Lower case for a gas controller's electronics. Datum: centre of the steel block's top; x toward the inlet, z up; mm.

- Block: M3 threads at x -3.7 and 32.7, y ±6.5. The screws must stay tight.
- Sensor on the block: 24 x 19.6, centred at x 11.6.
- Valve coil: 25 diameter at x -22, 22.4 high.
- Connector: 9-pin D facing the coil, centre z 62.8; jack screws 25 apart, vertical.
- Coil lead: its plug needs an 8 hole below the connector, at y 4.6, z 39.6.
- Board: upright, y 6.25 to 7.85, lower edge z 23.6 at x 26; steady it there.
- Cover: lifts off upward. Joint level at z 78.7 up to x -5, falling at 58° to z 16.1, then level. It laps over the outside, by 2.7 on the upper level and 0.7 elsewhere. One 2.2 tapping screw enters from the inlet end at z 21.2.

Width limit 32. Indoors, to 70 °C. 3,000 yearly.

No gas pressure reaches this case, and 3,000 a year carry a mould, so it is PC-ABS with 1.8 mm walls, nickel plated.

The floor is 46.5 x 24 mm and the walls lean out 0.5 degrees to leave the mould. The end wall still clears the coil by about 0.5 mm. That wall is the tall one: it holds the connector, jack screws and lead hole, so all cables stay put when the cover lifts.

The floor has a 24.6 x 20.2 mm opening round the sensor. Plastic creeps under screw heads, so its four screw holes are 4.15 mm, for pressed-in 4.2 mm metal sleeves.

A rib 1.3 mm thick rises from the floor, notched 0.25 mm clear of the board on each side. At the inlet end a post takes the cover screw in a 1.7 mm pilot hole. It is cored from below to avoid a thick lump.

A raised rim follows the sloping joint and stands 0.7 mm into the cover's lap, or 2.7 mm along the upper level.

The part in build123d (millimetres):

```python
"""Housing. Drawn from the middle of the block's underside: z = 28.6 here is the block's top, the brief's datum."""

from math import radians, sin, tan
from build123d import *

BLOCK_L = 76.3
BLOCK_H = 28.6
SENSOR_X = 11.6
SENSOR_L = 24
SENSOR_W = 19.6
TOP_Z, BOX_X, BOX_L, BOX_W, BOX_R, DRAFT = 114.8, 14.5, 46.5, 24, 0.6, 0.5
WALL, ROOT_R = 1.8, 0.45
SEAM_X, SEAM_HIGH, SEAM_LOW, SEAM_ANGLE = -5, 107.3, 44.7, 58
RIM_X, RIM_L, RIM_W, RIM_H, RIM_DRAFT = 14.25, 47.5, 25.6, 2.8, 0.6
LAP = 0.7
LAP_TOP = 110
POST_L = 8.4
POST_W = 5.2
POST_CORE = 2.8
POST_TOP = 52.5
LOCK_Z = 49.8
LOCK_PILOT = 1.7
RIB_X, RIB_T, RIB_Y, RIB_GRIP, RIB_PLAY = 26, 1.3, 4.4, 1.5, 0.25
FLOOR_SCREWS = [(BOX_X + x, y) for x in (-18.2, 18.2) for y in (-6.5, 6.5)]
LIMITER_SEAT = 4.15
ENTRY_Y = 4.6
ENTRY_Z = 68.2
ENTRY_D = 8
DSUB_Z = 91.4
JACK_SPAN = 25
FLANGE_W = 12.5
DEE_L = 17.8
DEE_W = 9.2
LEG_HOLE = 3.2
BOARD_DOWN = 39.5
BOARD_T = 1.6
WALL_X = BOX_X - BOX_L / 2 + WALL - (DSUB_Z - BLOCK_H) * tan(radians(DRAFT))


def under_seam(offset, top):
    """All that lies under the diagonal seam moved by an offset, up to the height top."""
    slope, low = radians(SEAM_ANGLE), SEAM_LOW + offset
    knees = [(SEAM_X + (SEAM_HIGH - z) / tan(slope) + offset / sin(slope), z) for z in (low, top)]
    with BuildPart() as p:
        with BuildSketch(Plane.XZ):
            Polygon((-BLOCK_L, 0), (BLOCK_L, 0), (BLOCK_L, low), *knees, (-BLOCK_L, top), align=None)
        extrude(amount=BLOCK_L, both=True)
    return p.part


def flared(closed, mouth, inset=0):
    """The drafted box from its closed end to its mouth; inset by the wall, the room inside."""
    way = 1 if mouth > closed else -1
    with BuildPart() as p:
        for z in (closed + way * inset, mouth):
            grow = 2 * (abs(z - closed) * tan(radians(DRAFT)) - inset)
            with BuildSketch(Plane.XY.offset(z)), Locations((BOX_X, 0)):
                Rectangle(BOX_L + grow, BOX_W + grow)
        loft(ruled=True)
        fillet(p.edges().group_by(Axis.Z)[1], BOX_R)
        if inset:
            fillet(p.faces().sort_by(Axis.Z)[0 if way > 0 else -1].edges(), ROOT_R)
    return p.part


def rim(grow, lean):
    """The outline on which housing and cover meet, drafted about the seam: it widens upward (lean 1) or downward (-1)."""
    draft = lean * tan(radians(RIM_DRAFT))
    with BuildPart() as p:
        for z in (BLOCK_H, TOP_Z):
            corners = []
            for end, level in ((1, SEAM_LOW), (-1, SEAM_HIGH)):
                x = RIM_X + end * (RIM_L / 2 + grow + (z - level) * draft)
                y = RIM_W / 2 + grow + (z - SEAM_HIGH + (x - SEAM_X) * tan(radians(SEAM_ANGLE))) * draft
                corners += [(x, -end * y), (x, end * y)]
            with BuildSketch(Plane.XY.offset(z)):
                Polygon(*corners, align=None)
        loft(ruled=True)
        fillet(p.edges().group_by(Axis.Z)[1], BOX_R)
    return p.part


def post_hollow():
    """Cores the post of the cover screw out from below."""
    with BuildPart() as p:
        with BuildSketch(Plane.XY.offset(BLOCK_H)), Locations((cover_x(BLOCK_H) - WALL - POST_L / 2, 0)):
            SlotCenterToCenter(POST_L - POST_W, POST_CORE)
        extrude(amount=SEAM_LOW - BLOCK_H, taper=2 * DRAFT)
    return p.part


def board_rib(root, edge):
    """A rib from floor or roof, notched for the board's edge."""
    way = 1 if edge > root else -1
    back = BOX_W / 2 - WALL / 2
    with BuildPart() as p:
        with BuildSketch(Plane.XY.offset(root)), Locations((RIB_X, (RIB_Y + back) / 2)):
            Rectangle(RIB_T, back - RIB_Y)
        extrude(amount=edge - root + way * RIB_GRIP, taper=DRAFT)
        with Locations((RIB_X, (FLANGE_W + BOARD_T) / 2, edge + way * RIB_GRIP)):
            Box(2 * RIB_T, BOARD_T + 2 * RIB_PLAY, 2 * (RIB_GRIP + RIB_PLAY), mode=Mode.SUBTRACT)
    return p.part


def board_z(y):
    """Height of the board's edge at the ribs."""
    return DSUB_Z + y + (RIB_X - WALL_X) * tan(radians(DRAFT))


def dee(grow):
    """Outline of the DE-9 shell, long side toward +x."""
    width, length = DEE_W + 2 * grow, DEE_L + 0.8 + 2 * grow
    with BuildSketch() as s:
        Trapezoid(length, width, 80, rotation=90)
        fillet(s.vertices(), 2.6 + grow)
    return s.sketch


def wall_openings(reach):
    """Connector, jack posts and coil lead, through the wall that faces the valve."""
    with BuildPart() as p:
        with BuildSketch(Plane.YZ.offset(WALL_X + 1)):
            with Locations((0, DSUB_Z)):
                add(dee(0.3), rotation=180)
                with GridLocations(0, JACK_SPAN, 1, 2):
                    Circle(LEG_HOLE / 2)
            with Locations((ENTRY_Y, ENTRY_Z)):
                Circle(ENTRY_D / 2)
        extrude(amount=-reach)
    return p.part


def lock_hole(d, reach):
    """For the cover screw, at the inlet end."""
    with BuildPart() as p:
        with BuildSketch(Plane.YZ.offset(BOX_X + BOX_L / 2 - WALL - POST_L)), Locations((0, LOCK_Z)):
            Circle(d / 2)
        extrude(amount=reach)
    return p.part


def cover_x(z):
    """The cover's outer face at the inlet end."""
    return BOX_X + BOX_L / 2 + (TOP_Z - z) * tan(radians(DRAFT))


floor = BLOCK_H + WALL
with BuildPart() as p:
    add(rim(0, 1))
    add(under_seam(-RIM_H, SEAM_HIGH), mode=Mode.SUBTRACT)
    add(flared(BLOCK_H, TOP_Z))
    add(under_seam(LAP, LAP_TOP), mode=Mode.INTERSECT)
    add(flared(BLOCK_H, TOP_Z, WALL), mode=Mode.SUBTRACT)
    with BuildSketch(Plane.XY.offset(floor)), Locations((cover_x(floor) - WALL - POST_L / 2, 0)):
        RectangleRounded(POST_L, POST_W, BOX_R)
    extrude(amount=POST_TOP - floor, taper=DRAFT)
    add(post_hollow(), mode=Mode.SUBTRACT)
    add(board_rib(floor, board_z(-BOARD_DOWN)))
    with BuildSketch(Plane.XY.offset(BLOCK_H)):
        with Locations((SENSOR_X, 0)):
            RectangleRounded(SENSOR_L + 0.6, SENSOR_W + 0.6, BOX_R)
        with Locations(*FLOOR_SCREWS):
            Circle(LIMITER_SEAT / 2)
    extrude(amount=WALL + ROOT_R, mode=Mode.SUBTRACT)
    add(wall_openings(2 * WALL), mode=Mode.SUBTRACT)
    add(lock_hole(LOCK_PILOT, 2 * POST_L), mode=Mode.SUBTRACT)

result = p.part
```
